Everything that spins in a small brushed motor sits on this part. Distances run from its pinion end: a pinion with a 2.25 mm bore from 0 to 3.0 mm, a bearing with a 2.3 mm bore from 5.4 to 7.8 mm, a laminated core with a 2.3 mm bore from 12 to 27 mm, a commutator with a 2.26 mm bore from 30.0 to 35.1 mm, and a second 2.3 mm bearing from 36.4 to 38.7 mm. Two oil slingers, 0.5 mm thick with 2.25 mm bores, start at 8.5 and 35.1 mm. Behind the second bearing there is free room up to 45 mm. The core must not slip at 27 mN m. The pinion is pushed sideways with up to 5.2 N, and the speed reaches 8,500 rpm in oil-filled bronze bearings. 30,000 a year.

All the bores are close to 2.3 mm, so the shaft can be one plain ground diameter of 2.27 mm, cut from wire. That gives 0.03 mm of play in the bearings, 0.02 mm of press in the pinion and slingers, and 0.01 mm in the commutator.

The core is the exception. Its 2.3 mm bore slides over the journal, then has to grip. A straight knurl of 2.38 mm, rolled from 12 to 27 mm, holds it over its full length and leaves the bearing surfaces unmarked.

Strength is no concern: 5.2 N at 5.1 mm from the bearing's middle gives 5.2 x 5.1/1.15 = 23 MPa. Wear is, so the steel is stainless 420, hardened to 50 HRC and ground on both sides of the knurl. It also needs no coating that would upset the fits.

The length is 41.2 mm, 2.5 mm past the second bearing. Chamfers of 0.3 mm lead the parts on.

The model, in build123d:

```python
"""Rotor shaft."""

from build123d import *

END_PLAY = 0.1  # the least at each end of a gear or shaft
LEAD_IN = 0.3
SHEET = 0.8
SPLIT_Z, CUP_DEPTH = 22, 16.5
EMBOSS = 0.8
MOTOR_Z = SPLIT_Z + CUP_DEPTH
ROOF_Z = MOTOR_Z - SHEET
PANEL_Z = SPLIT_Z - SHEET - EMBOSS
FRONT_BUSH = dict(bore=6, shank=9, collar=10, collar_h=3, length=2)
MESHES = [(0.4, 10, 43, 2.4), (0.4, 10, 43, 1.2), (0.5, 10, 34, 3), (0.6, 12, 27, 4)]
WHEEL_GAP, OVERHANG = 0.6, 0.3  # between two wheels' faces, and of a pinion past its wheel
PIN_COLLAR_H = 0.8
SHIM_T = 0.2
STAKED_H = 0.4
WHEEL_W = [mesh[3] for mesh in MESHES]
OUT_WHEEL_Z = PANEL_Z + FRONT_BUSH["length"] + SHIM_T + END_PLAY
WHEEL_Z = [OUT_WHEEL_Z + sum(w + WHEEL_GAP for w in WHEEL_W[k + 1:]) for k in range(4)]
WHEEL_Z[0] += STAKED_H
PINION_Z = [z - OVERHANG for z in WHEEL_Z]
PIN_COLLAR_Z = ROOF_Z - PIN_COLLAR_H
FIRST_HUB_L, SLEEVE_L, SPACER_L = [PIN_COLLAR_Z - END_PLAY - WHEEL_Z[k] - WHEEL_W[k] - rim for k, rim in enumerate((0, STAKED_H, 0))]
PINION_Z[1:3] = [SPLIT_Z + length + END_PLAY for length in (SPACER_L, SLEEVE_L)]  # long enough to take the same two spacers
CAN_L = 33
CAN_T = 1.2
MOTOR_BUSH = dict(bore=2.3, shank=7.6, collar=11, collar_h=1, length=3.5)
PLATE_SUNK = 0.7
SHEETS = 30
LAMINATION_T = 0.5
INSULATOR_L = 3
ROTOR_SHAFT_D = MOTOR_BUSH["bore"] - 0.03
CORE_KNURL = 2.38
SLINGER_T = 0.5
THRUST_T = 0.5
STACK_L = SHEETS * LAMINATION_T
THRUST_Z = CAN_T + MOTOR_BUSH["collar_h"] + END_PLAY
STACK_Z = THRUST_Z + THRUST_T + SLINGER_T + INSULATOR_L
PLATE_Z = CAN_L - PLATE_SUNK - SHEET
POST_H = 4
ROTOR_SHAFT_L = MOTOR_Z + PLATE_Z + POST_H - PINION_Z[0]
KNURL_FROM = MOTOR_Z + STACK_Z - PINION_Z[0]

with BuildPart() as shaft:
    with BuildSketch():
        Circle(ROTOR_SHAFT_D / 2)
    extrude(amount=ROTOR_SHAFT_L)
    chamfer(shaft.edges().filter_by(GeomType.CIRCLE), LEAD_IN)
    with BuildSketch(Plane.XY.offset(KNURL_FROM)):  # straight knurl under the core
        Circle(CORE_KNURL / 2)
    extrude(amount=STACK_L)

result = shaft.part
```
